- Seals the screw cap on a spray tank's bottom outlet.
- Datum: the cap's flat inner face, on its axis.
- Cap: 39.1 mm inside diameter.
- Tank neck: its flat mouth, 30 mm inside and 36 mm outside, stands 1.7 mm from the cap's face when tight.
- Filter: a collar 24.3 mm across and 1.4 mm high enters the seal from the tank side. The filter must come out with the cap for cleaning.
- Pressure: about 0.02 bar of standing liquid.
- Medium: diluted pesticide; opened by hand again and again.
- One per aircraft, 3,000 a year.

A flat ring does three jobs here: it seals the neck, stays in the cap and holds the filter. At 2 mm thick it is pressed to 1.7 mm, a 15 % squeeze on the 3 mm wide mouth. That is ample for 0.02 bar and still easy to tighten by hand.

The outside is 39.3 mm, 0.2 mm over the cap's bore, so the ring stays in place when the cap comes off. The 24 mm hole stretches over the 24.3 mm collar and keeps the filter with the cap. The collar is shorter than the ring is thick, so it does not touch the cap's face.

EPDM suits water-based spray and recovers after repeated opening. With two plain diameters and no lip, the ring is cut from sheet on a steel-rule die and needs no mould.

The part in OpenSCAD (millimetres):

```openscad
// Outlet seal.

$fn = 96;

RIDGE_DEPTH = 0.25;
THREAD_PLAY = 0.3;
TANK_WALL = 3;
OUTLET_D = 36;
NECK_PITCH = 5;

eps = 0.01;

function nut_bore(d, pitch) = d + 2 * (RIDGE_DEPTH * pitch + THREAD_PLAY);

CAP_SEAL = 2;
FILTER_D = OUTLET_D - 2 * TANK_WALL - 1;
OUTLET_SEAL = [nut_bore(OUTLET_D, NECK_PITCH) + 0.2, FILTER_D - 5];

module flat_ring(outer, inner, thickness) {
    difference() {
        cylinder(d = outer, h = thickness);
        translate([0, 0, -eps])
            cylinder(d = inner, h = thickness + 2 * eps);
    }
}

flat_ring(OUTLET_SEAL[0], OUTLET_SEAL[1], CAP_SEAL);
```
